Tilting a robot's foot sideways takes a short link, driven from the front of the shin by the part wanted here. It sits on a turning hub, Ø30, whose face is z = 0; the hub has a Ø9.97 spigot standing out 4.5 mm and passes six M4 screws on a 22 mm circle into the drive behind, and a fixed plate lies 1 mm below that face, with the fixed outer ring of the hub's bearing, Ø41, standing 0.5 mm out of it. The link's spherical bearing has a ball 9 mm long with a 6 mm bore and Ø9 end faces, centred 24 mm from the axis at z = 9.5, in an eye 5 mm thick that tilts up to 15°. Peak force on the ball is 1,540 N, up to 700 N of it along the ball's own axis, reversing as the robot walks on indoor floors; 200 a year, two in each robot.

The ball hangs outside the crank, and nothing can hold the far end of its pin. The pin is therefore cut from the solid with the lever, so no press fit or thread carries the force across it.

At its root the pin is Ø6 with a 3.3 mm drilling. With 1,370 N across it at 4.5 mm, plus 700 N along it, the stress is about 350 MPa. That leaves 7075 little for shocks, so the crank is milled from 42CrMo4 and nickel-plated.

If the pin met the step below it in a sharp corner, the reversing load would start a crack there. Its root therefore has a 0.3 mm radius, which the bevel of the ball's bore clears, and the steel is quenched and tempered to 1,000 MPa before it is milled, so that the finished crank doesn't warp. Even that radius doubles the stress. A step with the robot's 20 kg on the foot's edge, 44 mm from the ankle, puts about 300 N on the link, 29 mm from it. Doubled for impact, that is about 290 MPa at the root, against some 300 MPa that the plated steel bears without end. Peak force gives about 700 MPa there, so the pin stands it in a stumble, but not at every step.

The lever is 4 mm thick and tapers from the Ø33 hub to a 7 mm radius round the pin. A Ø9 step, 1 mm high, meets the ball's end face and keeps the eye clear when it tilts. An M4 thread in the pin's end takes a screw that keeps the ball on against up to 700 N.

The hub's spigot centres the crank in a Ø10 bore, and the six M4 heads are countersunk.

The part in CadQuery (millimetres):

```python
"""Roll crank. Its pin is cut from the solid; the screw in it only keeps the ball on.

z = 0 here is the drive's front face; the hub's face, the brief's z = 0, lies at z = 6.
It is milled from 42CrMo4, quenched and tempered to 1,000 MPa.
"""

import math
import cadquery as cq

CLEAR = {2: 2.2, 2.5: 2.9, 3: 3.4, 4: 4.5, 5: 5.5}
PITCH = {2: 0.4, 2.5: 0.45, 3: 0.5, 4: 0.7, 5: 0.8}
SUNK_HEAD = 2.24  # ISO 10642 head, in diameters
PRESS = 0.02

SMALL_PILOT = 30
SMALL_OUT_PCD = 22
ROLL_ARM = 24
CRANK_END = 7
ROLL_HUB_TOP = 6
ROLL_SPIGOT = 10
ROLL_CRANK_TOP = 10
ROLL_CRANK_SEAT = 11
SWIVEL_BORE, SWIVEL_LONG, SWIVEL_NECK = 6, 9, 9  # GEH 6


def crank_outline(plane, arm, hub_r, end):
    """In its drive's frame; the arm points along +y, and its flanks are tangents to the hub and the end."""
    flank = math.asin((hub_r - end) / arm)
    c, s = math.cos(flank), math.sin(flank)
    return (
        plane.moveTo(hub_r * c, hub_r * s)
        .lineTo(end * c, arm + end * s)
        .threePointArc((0, arm + end), (-end * c, arm + end * s))
        .lineTo(-hub_r * c, hub_r * s)
        .threePointArc((0, -hub_r), (hub_r * c, hub_r * s))
        .close()
    )


hub_r, tip = SMALL_PILOT / 2 + 1.5, ROLL_CRANK_SEAT + SWIVEL_LONG - 0.1

lever = crank_outline(
    cq.Workplane("XY", origin=(0, 0, ROLL_HUB_TOP)), ROLL_ARM, hub_r, CRANK_END
).extrude(ROLL_CRANK_TOP - ROLL_HUB_TOP)

neck = (
    cq.Workplane("XY", origin=(0, ROLL_ARM, ROLL_CRANK_TOP))
    .circle(SWIVEL_NECK / 2)
    .extrude(ROLL_CRANK_SEAT - ROLL_CRANK_TOP)
)
pin = (
    cq.Workplane("XY", origin=(0, ROLL_ARM, ROLL_CRANK_SEAT))
    .circle((SWIVEL_BORE - PRESS) / 2)
    .extrude(tip - ROLL_CRANK_SEAT)
    .faces(">Z")
    .chamfer(0.3)
)
root = cq.selectors.BoxSelector(
    (-3.5, ROLL_ARM - 3.5, ROLL_CRANK_SEAT - 0.1),
    (3.5, ROLL_ARM + 3.5, ROLL_CRANK_SEAT + 0.1),
    boundingbox=True,
)
part = (
    lever.union(neck)
    .union(pin)
    .edges(root)
    .fillet(0.3)  # against cracks at the pin's root; the bevel of the ball's bore clears it
)

# A blind thread from the pin's tip down, drilled three pitches deeper.
pin_tip = cq.Workplane("XY", origin=(0, ROLL_ARM, tip))
part = part.copyWorkplane(pin_tip).hole(4, 7)
part = part.copyWorkplane(pin_tip).hole(4 - PITCH[4], 7 + 3 * PITCH[4])

crank_top = cq.Workplane("XY", origin=(0, 0, ROLL_CRANK_TOP))
part = part.copyWorkplane(crank_top).hole(ROLL_SPIGOT)
part = (
    part.copyWorkplane(crank_top)
    .polarArray(SMALL_OUT_PCD / 2, 0, 360, 6)
    .cskHole(CLEAR[4], SUNK_HEAD * 4, 90)
)

result = part
```
